In the condenser of a water chiller, an upright header takes refrigerant from the upper 50 of 70 flat aluminium tubes and sends it back through the lower 20. The tubes measure 22 × 2.3 mm, lie level at a pitch of 10 mm and end 4 mm short of the header's axis; measured upward from the lowest tube's centre line, two 2 mm plates with round eyes of 32.1 mm hold the header, their inner faces at −8.85 and +698.85 mm, and two plugs 4 mm thick, entered from behind, close it with their inner faces at −14.85 and +705.15 mm. The assembled core is tested at 46 bar, and 400 are needed a year.

Pressure decides the section. A round tube of 32 mm with a 2.5 mm wall carries 4.6 × 14.75 / 2.5 = 27 MPa at the test. Slots 2.4 mm high leave 7.6 mm of every 10 mm, so the stress between them is 36 MPa before the brazed tubes help. That is close to the yield of annealed 3003, so a burst test is due.

The tube is aluminium 3003, clad outside with filler, cut to 738 mm and milled. Its 70 slots are 22.1 mm wide, which leaves 0.05 mm a side for the braze to fill.

The end plugs enter through 4.1 mm slits in the back, which run halfway round. Each plug is pushed outward with 4.6 × π/4 × 27² = 2.6 kN, and the slit's edge takes that force as well as the braze. There is no slit between the ends, because the gas must pass freely from the upper tubes to the lower ones.

CAD program (build123d, mm):

```python
"""Return header; z = 0 is its lower end, 23.85 under the lowest tube's centre line, and the tubes enter from +y.

COIL_Z, FIRST_TUBE, HEADER_Z, HEADER_TOPS and PLUG_Z are heights over the floor on which the chiller stands.
"""

from build123d import *
from build123d.topology import SkipClean

CUT = Mode.SUBTRACT
BRAZE_GAP = 0.1
HEADER_D = 32
HEADER_WALL = 2.5
COIL_Z = 175
COIL_DEEP = 22
TUBES = 70
TUBE_H = 2.3
FIN_H = 7.7
TUBE_PITCH = TUBE_H + FIN_H
FIRST_TUBE = COIL_Z + FIN_H + TUBE_H / 2
HEADER_Z, HEADER_TOPS, BAFFLE_Z = 160, (952, 898), 377
PLUG_H = 4
PLUG_IN = 5
PLUG_Z = [(*baffle, HEADER_Z + PLUG_IN, top - PLUG_IN - PLUG_H) for top, baffle in zip(HEADER_TOPS, ([BAFFLE_Z], []))]


def prism(sketch, plane, start, end, mode=Mode.ADD):
    extrude(plane.offset(start) * sketch, end - start, dir=plane.z_dir, mode=mode)


def circles(d, spots=((0, 0),), bore=0):
    with BuildSketch() as sketch:
        with Locations(*[s[:2] for s in spots]):
            Circle(d / 2)
            if bore:
                Circle(bore / 2, mode=CUT)
    return sketch.sketch


def oblongs(w, h, r=0, spots=((0, 0),)):
    with BuildSketch() as sketch:
        with Locations(*spots):
            RectangleRounded(w, h, r) if r else Rectangle(w, h)
    return sketch.sketch


def holes(d, spots, plane=Plane.XY, start=-5, end=5):
    prism(circles(d, spots), plane, start, end, CUT)


def disc(d, start, end, plane=Plane.XY, bore=0, mode=Mode.ADD):
    prism(circles(d, bore=bore), plane, start, end, mode)


def ring(d, bore, length):
    with BuildPart() as p:
        disc(d, 0, length, bore=bore)
    return p.part


def flat_ovals(play, spots=((0, 0),)):
    with BuildSketch() as sketch:
        with Locations(*spots):
            SlotOverall(COIL_DEEP + play, TUBE_H + play)
    return sketch.sketch


top = HEADER_TOPS[1]
plugs = PLUG_Z[1]
ports = ()

slots = [FIRST_TUBE + k * TUBE_PITCH - HEADER_Z for k in range(TUBES)]
levels = [0, *[z - TUBE_H for z in slots], slots[-1] + TUBE_H, top - HEADER_Z]
with BuildPart() as p, SkipClean():
    add([Pos(0, 0, start) * ring(HEADER_D, HEADER_D - 2 * HEADER_WALL, end - start) for start, end in zip(levels, levels[1:])])
    prism(flat_ovals(BRAZE_GAP, [(0, z) for z in slots]), Plane.XZ, -HEADER_D, 0, CUT)
    prism(oblongs(2 * HEADER_D, PLUG_H + BRAZE_GAP, 0, [(0, z + PLUG_H / 2 - HEADER_Z) for z in plugs]), Plane.XZ, 0, HEADER_D, CUT)
    for z, bore in ports:
        holes(bore, [(0, z - HEADER_Z)], Plane.YZ, 0, HEADER_D)

result = p.part
```
